A pool robot is lifted by a hollow handle made as two halves, which must also be a watertight float. This is the lower half.

Datum: the robot's middle at floor level; x forward, y across, z up.

- Lifting load: 200 N at the grip.
- The seam with the upper half starts at (-61, ±187.5, 172), runs level to x = 50, then rises to (185, 0, 231).
- The upper half has 3.15 mm locating holes at (10, ±185) and (121, ±183), and takes 2.9 mm screws at (184.8, ±34). Its bosses for both end 1.5 mm above the seam.
- The handle stands on four seats at (±49, ±149.4), z = 162.5, with 4.2 x 22 mm screws from above. The edge of a cover passes over the way in to them at z = 172.4; inside it, the screw heads have room up to z = 176.
- Between y = ±100 it stays beyond x = 165, so that a filter lid can swing up.
- Wet hands, sun, chlorine.
- Yearly need: 100,000.

A watertight hollow handle needs a seam that can be welded, so this half is an open trough of ASA with a 2.8 mm wall, injection moulded and later hot-plate welded to its mate. ASA stands the sun.

The trough is 16 to 23 mm wide. At the grip it is 18 mm wide and 12 mm deep below the seam, with a rounded underside for the fingers. Four 3 mm pins line up the long arms while the weld is soft; two bosses take the small screws. These bosses stand 1.5 mm above the seam, and their ends must be welded to the upper half's bosses along with the seam, or water comes in by the screw holes.

On each side a flange 3.5 mm thick reaches in under the cover, and fits the height between seat and cover. At each screw a 9.5 mm boss carries the clamp down to the seat, and two 3 mm ribs run from it to the trough and stiffen the flange. The grip lies 136 mm ahead of the front screws, so 200 N straight up puts 200 x 234 / 98 / 2 = 239 N on each of these and presses the rear seats down.

CAD program (build123d, mm):

```python
"""Handle bottom."""

import functools
import math
from build123d import *

DRAFT = 0.6  # degrees, on the deep moulded faces along a pull
LEAN = math.tan(math.radians(DRAFT))
X = Vector(1, 0, 0)
Z = Vector(0, 0, 1)
SIDES = (1, -1)
CLEAR = 4.6
BOSS = 9.5
SMALL_PILOT = 2.3
SMALL_BOSS = 6.6
SEAM = [(100, 146), (145, 148), (163, 155), (172, 162.5), (230, 162.5)]  # y, z of the upper edge of the robot's side, under the handle; the seats lie at its last height
SEAM_Z = SEAM[-1][1]
HANDLE = [(-61, 187.5, 172, 8, 14, 5.5), (-58.5, 187.5, 172, 10, 17.5, 7.3), (-52, 187.5, 172, 10.8, 20, 8), (-30, 186, 172, 9.5, 23, 7), (10, 185, 172, 8.5, 24, 6.5), (50, 187.5, 172, 11, 23, 8), (85, 188, 178, 11.5, 19, 9),
          (121, 183, 194, 11.5, 16, 11), (153, 165.5, 213, 10, 15, 11), (173.5, 126, 226, 9, 15, 12), (184, 65, 230, 9, 15, 12), (185, 0, 231, 9, 15, 12)]
HANDLE_WALL, HANDLE_Z = 2.8, HANDLE[0][2]
HANDLE_SCREW = (49, 149.4)
TAB_W = 16
HANDLE_FLANGE = 3.5
GRIP_SCREW = (184.8, 34, 230.8)
HANDLE_PINS, HANDLE_PIN_D = (HANDLE[4], HANDLE[7]), 3  # they line up the halves' arms for welding


def block(x0, x1, y0, y1, z0, z1):
    return Solid.make_box(abs(x1 - x0), abs(y1 - y0), abs(z1 - z0), Plane((min(x0, x1), min(y0, y1), min(z0, z1))))


def peg(at, way, d, length, draft=DRAFT):
    """A boss or core pin, d across at its root."""
    return Solid.make_cone(d / 2, d / 2 - length * math.tan(math.radians(draft)), length, Plane(at, z_dir=way))


def rib(x0, x1, y0, y1, z0, z1, way, draft=DRAFT):
    """A block that narrows along way."""
    whole = block(x0, x1, y0, y1, z0, z1)
    root = min(whole.faces(), key=lambda f: f.center().dot(way))
    across = root.edges()[0].tangent_at(0)
    plane, size = Plane(root.center(), across, way), whole.bounding_box().size
    face = plane * Face.make_rect(abs(size.dot(across)), abs(size.dot(plane.y_dir)))
    return Solid.extrude_taper(face, way * abs(size.dot(way)), draft)


def along_x(corners, x0, x1):
    return Solid.extrude(Face(Wire.make_polygon([(x0, y, z) for y, z in corners])), X * (x1 - x0))


def smooth(rows, places):
    """Rows at these fractions of the way, on curves that pass through the given ones and never overshoot."""
    steps = [math.dist(a[:3], b[:3]) for a, b in zip(rows, rows[1:])]
    rates = [[(v - u) / h for u, v in zip(a, b)] for a, b, h in zip(rows, rows[1:], steps)]
    slopes = [rates[0], *([2 * p * q / (p + q) if p * q > 0 else 0 for p, q in zip(a, b)] for a, b in zip(rates, rates[1:])), rates[-1]]
    out = []
    for place in places:
        s, k = place * sum(steps), 0
        while k < len(steps) - 1 and s > steps[k]:
            s, k = s - steps[k], k + 1
        t, h = s / steps[k], steps[k]
        out.append([(1 + 2 * t) * (1 - t) ** 2 * a + t * (1 - t) ** 2 * h * p + t * t * (3 - 2 * t) * b + t * t * (t - 1) * h * q for a, b, p, q in zip(rows[k], rows[k + 1], slopes[k], slopes[k + 1])])
    return out


def handle_stations(wall=0.0):
    """Centre, inward direction and sizes of each section, from one end of the handle to the other."""
    rows = HANDLE + [(x, -y, *rest) for x, y, *rest in HANDLE[-2::-1]]
    ends = [wall / 760, 0.003 + wall / 900, 0.008 + wall / 1500, 0.017, 0.03]
    places = [*ends, *(0.05 + 0.9 * k / 36 for k in range(37)), *(1 - e for e in reversed(ends))]
    for place, (x, y, z, *sizes) in zip(places, smooth(rows, places)):
        a, b = smooth(rows, [max(place - 0.004, 0), min(place + 0.004, 1)])
        yield Vector(x, y, z), Vector(b[1] - a[1], a[0] - b[0], 0).normalized(), *sizes


@functools.cache
def handle_body(side, wall=0.0):
    """The upper (1) or lower (-1) half of the handle; with a wall, the room in it, which runs 1 past the seam."""
    sections = []
    for centre, out, half, above, below in handle_stations(wall):
        past = 1.0 if wall else 0.0
        half, high, points = half - wall, (above if side > 0 else below) - wall + past, []
        up = Z * side + X * max(-centre.X - 40, 0) / 300  # the end faces lean
        for t in (k * math.pi / 10 for k in range(11)):
            r = (abs(math.cos(t)) ** 3 + math.sin(t) ** 3) ** (-1 / 3)
            rise = high * r * math.sin(t)
            points.append(centre + out * (half - 0.04 * rise) * r * math.cos(t) + up * (rise - past))
        ways = [(up * k - out * 0.05).normalized() * (points[1] - points[0]).length for k in SIDES]
        sections.append(Wire([Edge.make_spline(points, ways, parameters=list(range(11)), scale=False), Edge.make_line(points[-1], points[0])]))
    return Solid.make_loft(sections)


GRIP_SCREWS = [(GRIP_SCREW[0], s * GRIP_SCREW[1], GRIP_SCREW[2]) for s in SIDES]
PINS = [(x, s * y, z, below) for x, y, z, half, above, below in HANDLE_PINS for s in SIDES]


def handle_flanges():
    """They reach in under the cover, to the four seats."""
    (x, y), wall, low = HANDLE_SCREW, HANDLE[0][1] - 8.6, SEAM_Z + 0.6
    with BuildPart() as flanges:
        for t in SIDES:
            add(block(-x - TAB_W / 2, x + TAB_W / 2, t * (y - 5), t * wall, HANDLE_Z - HANDLE_FLANGE - 0.05, HANDLE_Z - 0.05))
            side = along_x([(t * y, low), (t * (wall - 5), low), (t * (wall + 3.5), low + 2), (t * (wall - 0.2), HANDLE_Z - 2.5), (t * y, HANDLE_Z - 2.5)], -100, 100)
            add([side & rib(s * x + k * 1.2, s * x + k * 4.2, t * (y + 1), t * (wall + 5), low - 1, HANDLE_Z - 2, -Z) for s in SIDES for k in SIDES])
        with Locations([(s * x, t * y, HANDLE_Z - 1) for s in SIDES for t in SIDES]):
            add(peg((0, 0, 0), -Z, BOSS, HANDLE_Z - 1 - SEAM_Z))
            add(peg((0, 0, 1), -Z, CLEAR + 0.2, 12), mode=Mode.SUBTRACT)
    return flanges.part


def handle_bosses():
    with BuildPart() as bosses:
        with Locations(GRIP_SCREWS):
            add(peg((0, 0, -10), Z, SMALL_BOSS + 0.2, 11.5))
            add(peg((0, 0, 1.5), -Z, SMALL_PILOT + 0.1, 9), mode=Mode.SUBTRACT)
        for x, y, z, below in PINS:
            foot = below - 1.8
            add([peg((x, y, z - foot), Z, HANDLE_PIN_D + 2 * (foot + 1.5) * LEAN, foot + 5), peg((x, y, z + 5), Z, HANDLE_PIN_D - 7 * LEAN, 1, 30)])
    return bosses.part


with BuildPart() as bottom:
    add(handle_body(-1))
    add(handle_body(-1, HANDLE_WALL), mode=Mode.SUBTRACT)
    add([handle_flanges(), handle_bosses()])

result = bottom.part
```
